To show the dew point, an air dryer measures the temperature of air at about 3 °C inside a stainless pressure vessel, with a bought probe 6 mm in diameter and 40 mm long that must be replaceable without opening the vessel. The vessel is a pipe of 88.9 mm outside diameter and 3 mm wall, with a radial 12.1 mm hole for this piece, which is welded in; from the pipe's outer surface, insulation builds up to 20 mm. Pressure is 50 bar in service and 75 bar at test, the air is wet, and 1,000 are made yearly.

A closed pocket keeps the probe out of the pressure. It is turned from 12 mm bar of 316 stainless, so the outside needs no machining except a 0.5 mm chamfer at each end.

The well is 45 mm long. With 20 mm outside the vessel, its mouth ends flush with the insulation and leaves room for the weld. The other 25 mm passes the wall and reaches 22 mm into the air.

The bore is 6.2 mm, a thin gap for heat-conducting filler, and 38 mm deep before the drill's point. The probe's tip then sits 15 mm inside the vessel, away from the wall, and 2 mm of the probe stays out to grip.

The side wall is 2.9 mm and at least 5 mm remains at the tip. At 50 bar the air tries to expel the well with 5 × π × 6² = 565 N, which is about 5 MPa in a weld as deep as the vessel's wall.

CAD program (CadQuery, mm):

```python
"""Probe well. Its mouth lies on z = 0, the vessel's outer surface at z = -20 and the closed end at z = -45."""

from math import radians, tan
import cadquery as cq

EDGE = 0.5
WELL_D = 12
WELL_L = 45
WELL_BORE = 6.2
PROBE_L = 38


def drill(d, depth):
    """A blind hole that ends in the drill's point."""
    tip = depth + d / 2 / tan(radians(59))
    return (
        cq.Workplane("XZ")
        .polyline([(0, 0), (d / 2, 0), (d / 2, -depth), (0, -tip)])
        .close()
        .revolve(360, (0, 0), (0, 1))
    )


well = (
    cq.Workplane("XY")
    .circle(WELL_D / 2)
    .extrude(-WELL_L)
    .faces("|Z")
    .edges()
    .chamfer(EDGE)
    .cut(drill(WELL_BORE, PROBE_L))
)

result = well
```
